A small two-stroke hangs behind a firewall on rubber isolators. Between engine and isolators a common mount is needed, 30 a year.

Datum: the crankshaft's axis; first number sideways (left positive), second up.

- Isolators, M5: (±29, -10) and (±24, -64), on the front face.
- Engine standoffs, M5: (±30, ±26), on the rear face.
- An air filter 30 across lies on the axis, through the mount's plane, and must lift out upward.
- Also carried: a duct bar by M4 at (±10, -97), an air baffle by M3 at (±10, -82), and a throttle servo's bracket by M3 screws that pass through at (-24, 37) and (-24, 59).
- Engine, generator and propeller weigh 2.2 kg: 216 N at 10 g. Crank torque reaches 3 N m.
- Hot cylinder close behind, petrol, vibration.
- At most 5 thick, 90 wide.

All the interfaces lie in one plane, so the mount is a flat plate. Heat and petrol rule out plastics. I laser-cut it from 4 mm 6061-T6 and tap it. Four millimetres give the M4 threads one diameter of length, and the M3 threads more.

The upper isolators stand between the upper and lower engine bolts and almost in line with them, so the 216 N has a short way through the plate. The outline follows the bolts: 66 wide at the foot, about 80 at the top.

A slot 33 wide, open at the top, starts 17 below the axis and lets the filter lift out with 1.5 mm on each side. Beside it an ear rises to 65 above the axis for the throttle bracket, clear of the hot cylinder. Two windows on the centreline take out weight.

CAD program (CadQuery, mm):

```python
"""Engine plate. x to the left, y up, z forward; the crankshaft's axis lies at x = 0, y = 362."""

import cadquery as cq

CRANK_Z = 362
ISOLATORS = ((29, 352), (24, 298))
ENGINE_PLATE_T = 4
ENGINE_LUG = (30, 26)
THROTTLE_ROD = 48
BRACKET_SCREW = (-24, 11)
BAFFLE_SCREW = (10, 280)
FILTER_D = 30
HANGER_Z = 265
HANGER_SCREW_YS = (10, 22)


def corners(x, y):
    return [(x, y), (-x, y), (-x, -y), (x, -y)]


def oblong(x0, x1, y0, y1, r):
    """A block as thick as the plate, with rounded corners."""
    return (
        cq.Workplane("XY", origin=((x0 + x1) / 2, (y0 + y1) / 2, 0))
        .box(x1 - x0, y1 - y0, ENGINE_PLATE_T)
        .edges("|Z")
        .fillet(r)
    )


ISOLATOR_SPOTS = [(s * y, z) for y, z in ISOLATORS for s in (1, -1)]
BRACKET_SCREWS = [(BRACKET_SCREW[0], CRANK_Z + THROTTLE_ROD + s * BRACKET_SCREW[1]) for s in (1, -1)]
BAFFLE_SCREWS = [(s * BAFFLE_SCREW[0], BAFFLE_SCREW[1]) for s in (1, -1)]


def make_engine_plate():
    mount = (
        cq.Workplane("XY", origin=(0, 0, -ENGINE_PLATE_T / 2))
        .polyline([(-33, HANGER_Z - 6), (33, HANGER_Z - 6), (40, 335), (39, 397), (-39, 397), (-40, 335)])
        .close()
        .extrude(ENGINE_PLATE_T)
    )
    mount = mount.edges("|Z").edges("<X or >X").fillet(40)
    mount = mount.edges("|Z").edges("<Y").fillet(8)
    mount = mount.edges("|Z").edges(">Y").fillet(9)
    mount = (
        mount
        .union(oblong(-36, -FILTER_D / 2 - 1.5, 385, BRACKET_SCREWS[0][1] + 6, 5))  # ear for the throttle's servo
        .cut(oblong(-FILTER_D / 2 - 1.5, FILTER_D / 2 + 1.5, CRANK_Z - 17, 450, 16))  # the air filter lifts out
        .cut(oblong(-20, 20, 322, 337, 7))
        .cut(oblong(-12, 12, 288, 315, 7))
    )
    return (
        mount.faces(">Z")
        .workplane(origin=(0, 0, 0))
        .pushPoints(ISOLATOR_SPOTS + [(y, CRANK_Z + z) for y, z in corners(*ENGINE_LUG)])
        .hole(5.5)
        .pushPoints([(s * HANGER_SCREW_YS[0], HANGER_Z) for s in (1, -1)])
        .hole(4)  # M4
        .pushPoints(BRACKET_SCREWS)
        .hole(3.4)
        .pushPoints(BAFFLE_SCREWS)
        .hole(3)  # M3
    )


result = make_engine_plate()
```
